A filter cassette stands inside a vacuum robot's dust bin, in front of the hole through which the fan draws air. Dust must not slip round the cassette's edge, so the joint needs a seal.

Take the centre of the cassette's open face as datum.
- The cassette's frame measures 68 × 46 mm outside, with a rim 1.6 mm wide.
- The bin's wall is flat and parallel to the rim, 1.3 mm away once the cassette is home.
- The hole in that wall is 25 mm in diameter, centred 2.4 mm above the datum.
- Guides in the bin run 0.1 mm outside the frame's sides, and the cassette slides in between them.

The fan pulls 1,000 Pa. The bin's plastic guides can press the cassette home with only a few newtons. The seal is replaced together with the cassette. Number needed: 100,000 a year.

The gap is 1.3 mm and the force available is a few newtons, so the seal has to be soft. I die-cut it as one closed ring from self-adhesive, closed-cell foam; it has no joint to leak and needs no mould.

The foam is 2 mm thick and is squeezed by 0.7 mm, about a third. A grade that gives 12 kPa at a quarter gives about 17 kPa here. Over the 1.5 mm that lies on the rim, some 330 mm² in all, that makes 5.6 N.

Outside, the ring is 67.8 × 45.8 mm. It stays 0.1 mm inside the frame's edge, so it doesn't rub on the guides as the cassette slides in. The opening is 62 × 40 mm and leaves the 25 mm air hole wholly free. The ring is thus 2.9 mm wide and overhangs the rim inward by 1.4 mm, which makes it easier to handle than a 1.5 mm strip.

CAD program (build123d, mm):

```python
"""Filter seal."""

from build123d import *

DRAFT = 1
PLAY = 0.2
FILTER = (68, 46, 12)
FILTER_SEAL = 2


def spots(points, size, radius=0):
    """Circles of a diameter, or rectangles of a width and length, at the points."""
    with BuildSketch() as plan:
        with Locations(*points):
            if not isinstance(size, tuple):
                Circle(size / 2)
            elif radius:
                RectangleRounded(*size, radius)
            else:
                Rectangle(*size)
    return plan.sketch


def prism(plan, z0, z1, draft=DRAFT):
    """The plan drawn out from z0 to z1; it narrows on the way by the draft."""
    solids = []
    for face in plan.faces():
        solid = Solid.extrude(Pos(0, 0, z0) * face, (0, 0, z1 - z0))
        sides = [side for side in solid.faces() if abs(side.normal_at().Z) < 0.01]
        solids.append(solid.draft(sides, Plane.XY.offset(z0), draft if z1 > z0 else -draft) if draft else solid)
    return Part(solids)


def pad(plan, z0, z1, draft=DRAFT):
    add(prism(plan, z0, z1, draft))


ORIGIN = [(0, 0)]

wide, high, _ = FILTER
with BuildPart() as seal:
    pad(spots(ORIGIN, (wide - PLAY, high - PLAY), 1.5) - spots(ORIGIN, (wide - 6, high - 6), 1), 0, FILTER_SEAL, 0)

result = seal.part
```
